The base of a petrol-fired fogger is a folded stainless tray, 1.5 mm thick, that holds pumps and valves. Its rear end is open and must be closed. Hoses come in there.

Coordinates are (left of the barrel's centre line, up from the deck), in mm:
- Tray profile, outside: (-46, 84), (-46, 52), (-62, 36), (-62, 0), (76.5, 0), (76.5, 96). Its lower folds have 3 mm outer radius.
- Three 6 mm hoses enter at (58, 36), (34, 20) and (34, 60), in rubber grommets with a 12 mm groove for 1.5 mm sheet.
- A bulkhead hose tee with M10 x 1 thread sits at (7, 74).
- A plastic cover behind is held at (0, 117) by one 3.9 mm tapping screw.

Petrol, disinfectant and vibration are present. 100 needed a year.

This is a flat end, so it is one laser-cut piece of 304 with no folds. The grommets' groove settles the thickness at 1.5 mm, which also matches the tray for welding. The outline follows the outside of the tray up to a level top edge at 96 mm, with 3 mm radii at the lower folds, so the weld runs along a flush edge.

The cover's screw lies 21 mm above the 96 mm wall. Raising the whole plate for one screw would wall off the space behind the engine, so a tongue 24 mm wide rises to 126 mm instead. Its root corners are rounded to 3 mm against vibration. The screw cuts its own thread in a 3 mm hole.

The other holes are 12 mm for the grommets and 10.5 mm for the tee. After welding, the plate is brass plated with the base.

The model, in CadQuery:

```python
"""Base rear plate."""

import cadquery as cq

PANEL_HOLE = 10.5
GUARD_D = 150
BASE_T = 1.5
BASE_BEND = 1.5
BASE_RIGHT, BASE_KNEE, BASE_WAIST, BASE_REAR_H = -62, 36, (-46, 52), 96
BASE_LEFT = GUARD_D / 2 + BASE_T
TEE_W = 74
FUEL_TEE_V = 7
GROMMETS = [(58, 36), (34, 20), (34, 60)]
GROMMET_HOLE = 12
COVER_LOW_SCREW_W = 117
TONGUE_W = 24


def outline_plate(points, thickness):
    """A plate through points; a third number rounds that corner."""
    body = cq.Workplane("XY").polyline([p[:2] for p in points]).close().extrude(thickness)
    for p in points:
        if len(p) > 2:
            corner_edge = cq.selectors.NearestToPointSelector((p[0], p[1], thickness / 2))
            body = body.edges("|Z").edges(corner_edge).fillet(p[2])
    return body


corner = BASE_T + BASE_BEND
tongue, half = COVER_LOW_SCREW_W + 9, TONGUE_W / 2
plate = outline_plate(
    [
        (*BASE_WAIST, BASE_BEND),
        (BASE_RIGHT, BASE_KNEE, corner),
        (BASE_RIGHT, 0, corner),
        (BASE_LEFT, 0, corner),
        (BASE_LEFT, BASE_REAR_H),
        (half, BASE_REAR_H, 3),
        (half, tongue, 6),
        (-half, tongue, 6),
        (-half, BASE_REAR_H, 3),
        (BASE_WAIST[0], BASE_REAR_H, 3),
    ],
    BASE_T,
)
for points, d in (
    (GROMMETS, GROMMET_HOLE),
    ([(FUEL_TEE_V, TEE_W)], PANEL_HOLE),
    ([(0, COVER_LOW_SCREW_W)], 3),
):
    plate = plate.faces(">Z").workplane(origin=(0, 0, 0)).pushPoints(points).hole(d)

result = plate
```
